- Closes the bearing end of a screw compressor, keeps the oil in and holds the thrust bearings' outer rings in place.
- Datum: the bearing housing's flat end face, on the male axis. The female axis is 99 mm to the side.
- Male shaft: ends 8 mm outside the face and carries a 58 mm lock nut. The female shaft ends 21 mm inside.
- Clamp rings on the bearings, 80/90 mm and 62/72 mm in diameter, stand 0.03 mm proud and must be pressed home.
- M8 threads in the face: 58 mm from the male axis at ±80° and ±145°, and 49 mm from the female axis at ±30° and ±90°, measured from the line male to female.
- A sensor on the same face, 57 mm from the male axis towards the female, leaves 65 mm there below the line of the axes.
- Oil at 85 °C; design pressure 17.6 bar.
- Yearly need: 200.

Two shafts, one lid: a single hollow dome spans both axes, so there is one joint to seal instead of two. Its hollow is 17 mm deep, which leaves 9 mm in front of the male shaft.

The hollow is about 80 mm wide round the male axis and 62 mm round the female. The flat rim beside it therefore laps the outward half of each clamp ring and presses it in by its 0.03 mm.

Sand-cast grey iron gives the dome directly, with draft and a 7 mm side wall. Only the joint face, the seal groove, the screw seats and the holes are machined.

The O-ring runs in an oval groove between clamp rings and screws, so the screw holes stay dry. It encloses 15,800 mm². At 1.76 MPa that is 27.8 kN, or 3.5 kN on each of eight M8 screws: 3,480 / 36.6 = 95 MPa.

The flange is 14 mm thick under the screw heads.

The model, in OpenSCAD:

```openscad
// Outlet cover.

$fn = 180;

DRAFT = 2;
CAST_R = 4;
EDGE_R = 3;
STOCK = 3;
SPOT_STOCK = 2;
GROOVE_W = 1.4;  // for O-rings, in cords
GROOVE_DEPTH = 0.75;
CENTRES = 99;
COVER_RADII = [68, 59];
COVER_T = 14;
DOME_H = 26;
DOME_WALL = 7;
RING_LAND = 5;
COVER_SEAL = [49, 40];
SEAL_CORD = 2;
BEARING_OUTSIDES = [90, 72];  // 7308, 7306
CLEAR_8 = 9;
SPOT_FACE_8 = 15;
BOLT_ANGLES = [[80, 145, 215, 280], [90, 30, -30, -90]];

ROOMS = [for (d = BEARING_OUTSIDES) d / 2 - RING_LAND];
DOME_RADII = [for (r = ROOMS) r + DOME_WALL];
ARC_STEPS = 16;
eps = 0.01;

// Places round both rotor axes.
module round_rotors(radii, angles)
    for (i = [0, 1], a = angles[i])
        translate([i * CENTRES + radii[i] * cos(a), radii[i] * sin(a), 0])
            children();

// The outline round both rotors.
module twin(radii)
    hull()
        for (i = [0, 1])
            translate([i * CENTRES, 0])
                circle(radii[i]);

// A convex profile for each rotor, revolved and joined.
module twin_turned(profiles)
    hull()
        for (i = [0, 1])
            translate([i * CENTRES, 0, 0])
                rotate_extrude()
                    polygon(profiles[i]);

// Half the section of a drafted boss with a rounded far edge.
function drafted_profile(r, length, edge) =
    let (c = r - (length - edge) * tan(DRAFT) - edge / cos(DRAFT))
    concat(
        [[0, 0], [r, 0]],
        [for (i = [0 : ARC_STEPS])
            let (a = DRAFT + (90 - DRAFT) * i / ARC_STEPS)
            [c + edge * cos(a), length - edge + edge * sin(a)]],
        [[0, length]]
    );

module drafted(radii, length, edge)
    twin_turned([for (r = radii) drafted_profile(r, length, edge)]);

// Points of the fillet between a drafted wall and the flat face at a height.
function blend_point(r, height, i) =
    let (
        c = r - (height + CAST_R) * tan(DRAFT) + CAST_R / cos(DRAFT),
        a = 270 - (90 - DRAFT) * i / ARC_STEPS
    )
    [c + CAST_R * cos(a), height + CAST_R + CAST_R * sin(a)];

// Fillets the edge where a drafted boss meets the casting, in convex layers.
module blend(radii, height)
    for (i = [0 : ARC_STEPS - 1])
        twin_turned([
            for (r = radii)
                let (p = blend_point(r, height, i), q = blend_point(r, height, i + 1))
                [[0, height / 2], [p[0], height / 2], p, q, [0, q[1]]]
        ]);

// The O-ring's groove round both rotors.
module twin_groove(radii, cord)
    translate([0, 0, -eps])
        linear_extrude(GROOVE_DEPTH * cord + eps)
            difference() {
                twin([for (r = radii) r + GROOVE_W / 2 * cord]);
                twin([for (r = radii) r - GROOVE_W / 2 * cord]);
            }

// One hollow dome over both lock nuts; its rim retains the thrust bearings.
module outlet_cover_casting()
    translate([0, 0, -STOCK])
        difference() {
            union() {
                drafted(COVER_RADII, STOCK + COVER_T + SPOT_STOCK, 1);
                drafted(DOME_RADII, STOCK + DOME_H, 2 * EDGE_R);
                blend(DOME_RADII, STOCK + COVER_T + SPOT_STOCK);
            }
            drafted(ROOMS, STOCK + DOME_H - DOME_WALL - 2, CAST_R);
        }

rotate([-90, 0, 0])
    difference() {
        outlet_cover_casting();

        // Takes off the stock that stands over the machined face.
        translate([-500, -500, -6 * STOCK])
            cube([1000, 1000, 6 * STOCK]);

        twin_groove(COVER_SEAL, SEAL_CORD);

        round_rotors([for (r = COVER_RADII) r - 10], BOLT_ANGLES) {
            translate([0, 0, COVER_T])
                cylinder(d = SPOT_FACE_8, h = 3 * STOCK);
            translate([0, 0, -eps])
                cylinder(d = CLEAR_8, h = COVER_T + 2 * eps);
        }
    }
```
